Design the innermost shaft of a robot's wrist. It carries the last axis's drive from one right-angle gear pair to the next; 300 a year.

Distances run along the shaft from the first crossing of axes; the second crossing is at 150 mm. A gear with a 7 mm bore sits at each end, from 10.9 to 20.5 and from 129.5 to 139.1. Each is driven by a key, 2 × 2 × 8 mm, half sunk in the shaft, centred at 16 and 134. Two bearings, 7 × 14 × 5, lie at 21 to 26 and 124 to 129. They are already in place when the shaft is pushed in from one end, through a tube of 9.8 mm bore.

Peak torque is 3.8 N·m, both ways, at up to 5,000 rpm, in grease.

The bearings and gears call for 7 mm, so the steel has to carry the torque. Where a slot is cut, I count only the 6 mm circle that fits beside it: 3,800 N·mm / 42.4 mm³ = 90 MPa, which is modest for 42CrMo4.

The shaft is 129 mm long, from 10.5 to 139.5, so it fills both gears' bores. It starts as drawn bar, faced and chamfered by 0.3 mm at the ends, and is then ground.

Only the two ends are ground to the bearing fit, k5, which is 7.001 to 7.007 mm. The model draws them at 7.008 to show the mean interference of 0.008 mm, as the bearings' own bores are up to 0.008 mm under 7. Between them the shaft is 6.95 mm, so once the leading end is through the first bearing, the rest slides freely until the two ends reach their seats. That keeps the pressing on such small bearings short.

Closed slots, 8 mm long and 1 mm deep, hold the keys. Both lie on the same side, so they are milled in one setting.

The model, in CadQuery:

```python
"""Cross shaft."""

import cadquery as cq

FOREARM_SIDE = 150
EDGE = 0.3
JOURNAL = 0.008
KEY, KEY_DEPTH, KEY_SLOT = (2, 8), 1, 1.98  # DIN 6885 A, 2 x 2 x 8, and its P9 slot in the wrist's shafts
SHIM = 0.5

# The small mitre gear, measured along its axis from the apex
BORE, BORE_FROM, HUB_END = 7, 10.5, 21
SMALL_BEARING_END = 21 + 5

# The middle of the key, near the end of a mitre gear's hub
KEY_AT = HUB_END - SHIM - 0.5 - KEY[1] / 2

# Ground under size between its two journals, so that it slides through its bearings
journal = (BORE + JOURNAL) / 2
relief = (BORE - 0.05) / 2
start, end = BORE_FROM, FOREARM_SIDE - BORE_FROM
first, second = SMALL_BEARING_END + 0.5, FOREARM_SIDE - SMALL_BEARING_END - 0.5

shaft = (
    cq.Workplane("XZ")
    .polyline([
        (0, start),
        (journal - EDGE, start),
        (journal, start + EDGE),
        (journal, first),
        (relief, first),
        (relief, second),
        (journal, second),
        (journal, end - EDGE),
        (journal - EDGE, end),
        (0, end),
    ])
    .close()
    .revolve(360, (0, 0), (0, 1))
)

# Closed slots on +x, with their middles at these places along the shaft
key_slots = (
    cq.Workplane("YZ", origin=(BORE / 2 - KEY_DEPTH, 0, 0))
    .pushPoints([(0, KEY_AT), (0, FOREARM_SIDE - KEY_AT)])
    .slot2D(KEY[1], KEY_SLOT, 90)
    .extrude(KEY[0])
)

result = shaft.cut(key_slots)
```
